- Sliding surface for a hardened draw bar inside a gripping mandrel.
- Datum: upper pair of M4 screws, on the mandrel's centreline; up is positive.
- Lies on the inside of a bent steel channel: 36 mm between flanges, 7.5 mm bend radii, web ending at −152.
- The bar's ground edge, 7.7 mm wide, runs 3 mm off the web. It spans 93 to −139 when closed and slides 55 mm down.
- Two plastic guides stand on the strip, at 0 and −105, and hold it down. Their M4 screws pass through its plane, 8.5 mm each side of centre.
- Load: 5.1 kN from the bar, greased.
- Replaceable. 60 a year.

A hardened edge sliding under load wants a softer partner that will not seize, so I use phosphor bronze. The bar overlaps the strip by about 186 mm at its worst position: 5,100 / (7.7 × 186) = 3.6 MPa, modest for greased bronze.

The bar's position fixes the thickness at 3 mm. Between the bend radii the web is flat for only 21 mm, so a strip 20 wide lies down properly. It runs from 52 to −148, ending just inside the web.

Round holes for the screws would break out at the edges, so I cut four notches, 4.6 wide and open to the side. They leave 12.4 mm of unbroken bronze under the 7.7 mm bar and also keep the strip from sliding along. The shape is flat, so it is laser cut from sheet.

The part in CadQuery (millimetres):

```python
"""Wear strip. The draw bar's ground edge slides on it, greased, at 3.6 MPa; the screws of the plastic guides (keepers) pass its notches.

x runs up the strip; its zero lies 112 above the upper pair of screws.
"""

import cadquery as cq

SIDES = (-1, 1)  # near, far
STRIP_T, STRIP_W, STRIP_TOP, STRIP_END, STRIP_NOTCH = 3, 20, -60, -260, 4.6
KEEPER_Z = (-112, -217)
KEEPER_SCREW_Y = 8.5

notches = (
    cq.Workplane("XY")
    .pushPoints([(z, s * (KEEPER_SCREW_Y + STRIP_W / 4)) for z in KEEPER_Z for s in SIDES])
    .slot2D(STRIP_W / 2 + STRIP_NOTCH, STRIP_NOTCH, 90)
    .extrude(STRIP_T)
)

strip = (
    cq.Workplane("XY", origin=(STRIP_END, 0, 0))
    .box(STRIP_TOP - STRIP_END, STRIP_W, STRIP_T, centered=(False, True, False))
    .edges("|Z")
    .fillet(2)
    .cut(notches)
)

result = strip
```
